Design the piece that joins a rear wheel to the axle of a small robot car; 6,000 are needed a year. Its inner face, the datum, runs against a ball bearing, where it may touch only the inner ring (5.75 mm outside); the outer ring begins at 7.25 mm. The axle is 4.99 mm thick, reaches 10 mm past the datum, and has a flat 2 mm from its axis, centred at 4.5 mm. The wheel has a socket for a standard 12 mm hexagon, 3.8 mm deep, whose floor lies 17 mm from the datum, and an M4 screw that enters 5 mm beyond that floor toward the axle. The wheel brings up to 50 N at 19.5 mm from the datum and 0.38 N m of torque. Pupils change wheels and axles with a screwdriver.

I start from 12 mm brass hexagon bar, so the wheel's drive needs no milling. The outer 6 mm stay hexagonal, more than the socket's depth, with chamfered corners to help the wheel on. The rest is turned to 11 mm.

A 5 mm bore, 10 mm deep, ends in a flat floor that stops on the axle's end and so sets the coupling's place. Beyond it, 7 mm of M4 thread takes the 5 mm of wheel screw with room to spare.

At the inner face a nose of 6.2 mm diameter stands 0.4 mm proud. It meets the bearing's inner ring and keeps the body off the outer one.

An M3 thread crosses both walls 4.5 mm from the face, over the axle's flat. Each wall is 3 mm thick, and either side takes the locking screw. The piece is nickel-plated.

The model, in OpenSCAD:

```openscad
// Hub coupling.

$fn = 96;
eps = 0.01;

BORE_CHAMFER = 0.2;
AXLE_D = 5;
HEX_AF = 12;
COUPLING_L = 17;
COUPLING_D = 11;
COUPLING_HEX = 6;
COUPLING_BORE_L = 10;  // the axle's end stops on the bore's flat floor
COUPLING_SCREW_Z = 4.5;
NOSE_D = 6.2;  // the nose meets the bearing's inner ring only
COUPLING_NOSE_L = 0.4;
COUPLING_CHAMFER = 0.9;

// A hexagon with a flat toward +x.
module hexagon(across_flats) {
    rotate(30) circle(r = across_flats / sqrt(3), $fn = 6);
}

r = COUPLING_D / 2;
corner = HEX_AF / sqrt(3);
hex_z = COUPLING_L - COUPLING_HEX;
c = COUPLING_CHAMFER;

// A half section, radius and height.
section = [
    [AXLE_D / 2 + BORE_CHAMFER, 0],
    [NOSE_D / 2, 0],
    [NOSE_D / 2 + COUPLING_NOSE_L, COUPLING_NOSE_L],
    [r - 0.3, COUPLING_NOSE_L],
    [r, COUPLING_NOSE_L + 0.3],
    [r, hex_z],
    [corner - c, hex_z],
    [corner + 0.1, hex_z + c + 0.1],
    [corner + 0.1, COUPLING_L - c - 0.1],
    [corner - c, COUPLING_L],
    [2, COUPLING_L],
    [2, COUPLING_BORE_L],
    [AXLE_D / 2, COUPLING_BORE_L],
    [AXLE_D / 2, BORE_CHAMFER]
];

module coupling() {
    difference() {
        intersection() {
            rotate_extrude() polygon(section);  // bored for the axle, tapped M4 for the wheel screw
            translate([0, 0, -eps])
                linear_extrude(COUPLING_L + 2 * eps) hexagon(HEX_AF);
        }
        // M3 through both walls; either takes the locking screw
        translate([0, 0, COUPLING_SCREW_Z])
            rotate([0, 90, 0])
                cylinder(r = 1.5, h = COUPLING_D + 2, center = true);
    }
}

coupling();
```
